- Two of these ribs stand between the floor and deck of a drone's hull and carry the cargo that hangs under the floor.
- Datum: the middle of the rib's length, on the floor's upper face, 96 mm from the hull's middle.
- The deck's underside is 67 mm up. Six M3 screws come down through it at ±47.5, ±142.5 and ±237.5 mm, 9 mm to one side of the datum.
- The floor has eight 3.3 mm holes for 3.2 mm blind rivets, at ±47.5, ±142.5, ±237.5 and ±292 mm, in line with the deck's screws.
- At each end, a deck flange has its inner face 307.5 mm from the middle. An M4 beam bolt passes it 51.5 mm up, 16 mm to the other side of the datum.
- The deck is lowered over the ribs at assembly.
- Cables, not all of them in both ribs, cross at 25.5 mm up, at 0, ±50, ±131, ±209 and ±251 mm, in grommets for 30 mm holes.
- Touchdown load: 650 N a rib, spread along it.
- 200 a year.

A channel is the lightest shape that joins two plates and resists bending. It is laser-cut from 1 mm 5052-H32 and folded, with 16 mm flanges for the rivets below and the deck's screws above. The upper flange holds clinch nuts, since nobody can reach a loose nut once the deck is on.

Taken as a free span, the rib bends with 650 N × 614 mm / 8 = 50 N m. The weakest sections are near the middle, where a cable hole lies between a rivet hole and a clinch nut's hole. The section modulus there is about 1,200 mm³, so the stress is at most 42 MPa.

Each end folds into an ear, 57 mm high and 25 mm long, on the side away from the flanges. The beam's bolt goes into a clinch nut there and takes 325 N straight to the beam. The ear stands 0.3 mm inside the deck's flange, so the deck slides down past it; the bolt then draws it up. Nine 30 mm holes serve the cables of either rib.

The part in CadQuery (millimetres):

```python
"""Cross rib. Drawn on the floor plate, the back of its web (away from the flanges) on y = 0."""

import cadquery as cq

SPAN = 320  # each beam from the middle
BEAM_W = 22
BEAM_H = 34
Z_LOW, Z_HIGH = 460, 496  # the cross beams, and the fore-and-aft beams that lie on them
BEAM_BOLTS = range(-160, 161, 80)
CLINCH = {3: (4.2, 6.3, 1.5), 4: (5.4, 7.9, 2)}  # shank, body, height
RIVET_HOLE = 3.3
PLATE, PANEL = 1.5, 1
DECK, FLOOR = Z_HIGH + BEAM_H / 2, Z_LOW - BEAM_H / 2  # outer faces of the two plates
ROOM = DECK - FLOOR - 2 * PLATE
INNER = SPAN - BEAM_W / 2
RIB_Y, RIB_L, RIB_FLANGE, SEAM_Y = 96, 608, 16, 105  # cross ribs
RIB_EAR, RIB_EAR_H, RIB_BOLT_Y = 25, 57, BEAM_BOLTS[-2]  # an ear at each end hangs the rib on a bolt of the upper beam
RIB_PLAY = 0.3  # at each ear, for lowering the deck; the bolt draws the ear up
SEAM_X = (-237.5, -142.5, -47.5, 47.5, 142.5, 237.5)
RIB_HOLE, RIB_HOLE_Z, PACK_HOLE_X, SPARE_X = 30, 470, 50, 131
ESC_X = (209, 251)
RAIL_SCREWS = (-292, -260, -130, 130, 260, 292)
SIDES = (-1, 1)
RIB_RIVETS_X = (RAIL_SCREWS[0], *SEAM_X, RAIL_SCREWS[-1])
RIB_HOLES_X = [0] + [s * x for s in SIDES for x in (PACK_HOLE_X, SPARE_X, *ESC_X)]

t = PANEL
end = INNER - PLATE - RIB_PLAY  # outer face of an ear

# Both sheets are bent with an inside radius of one thickness
channel = (
    cq.Workplane("YZ", origin=(-RIB_L / 2, 0, 0))
    .polyline([
        (RIB_FLANGE, 0), (0, 0), (0, ROOM), (RIB_FLANGE, ROOM),
        (RIB_FLANGE, ROOM - t), (t, ROOM - t), (t, t), (RIB_FLANGE, t),
    ])
    .close()
    .extrude(RIB_L)
    .edges("|X").edges(">>Y[1]").fillet(t)
    .edges("|X").edges("<Y").fillet(2 * t)
)
ears = (
    cq.Workplane("XY", origin=(0, 0, (ROOM - RIB_EAR_H) / 2))
    .polyline([
        (-end, -RIB_EAR), (-end, t), (end, t), (end, -RIB_EAR),
        (end - t, -RIB_EAR), (end - t, 0), (-end + t, 0), (-end + t, -RIB_EAR),
    ])
    .close()
    .extrude(RIB_EAR_H)
    .edges("|Z").edges("<Y or >Y or >>Y[1]").edges(">>Y[1]").fillet(t)
    .edges("|Z").edges(">Y").fillet(2 * t)
)
rib = channel.union(ears)

rib = rib.cut(
    cq.Workplane("YZ")
    .moveTo(RIB_BOLT_Y - RIB_Y, Z_HIGH - FLOOR - PLATE)
    .circle(CLINCH[4][0] / 2)
    .extrude(SPAN, both=True)
)
rib = rib.cut(
    cq.Workplane("XZ")
    .pushPoints([(x, RIB_HOLE_Z - FLOOR - PLATE) for x in RIB_HOLES_X])
    .circle(RIB_HOLE / 2)
    .extrude(-PANEL)
)
for d, z, row in ((RIVET_HOLE, PANEL, RIB_RIVETS_X), (CLINCH[3][0], ROOM, SEAM_X)):
    rib = rib.cut(
        cq.Workplane("XY", origin=(0, 0, z))
        .pushPoints([(x, SEAM_Y - RIB_Y) for x in row])
        .circle(d / 2)
        .extrude(-PANEL)
    )

result = rib
```
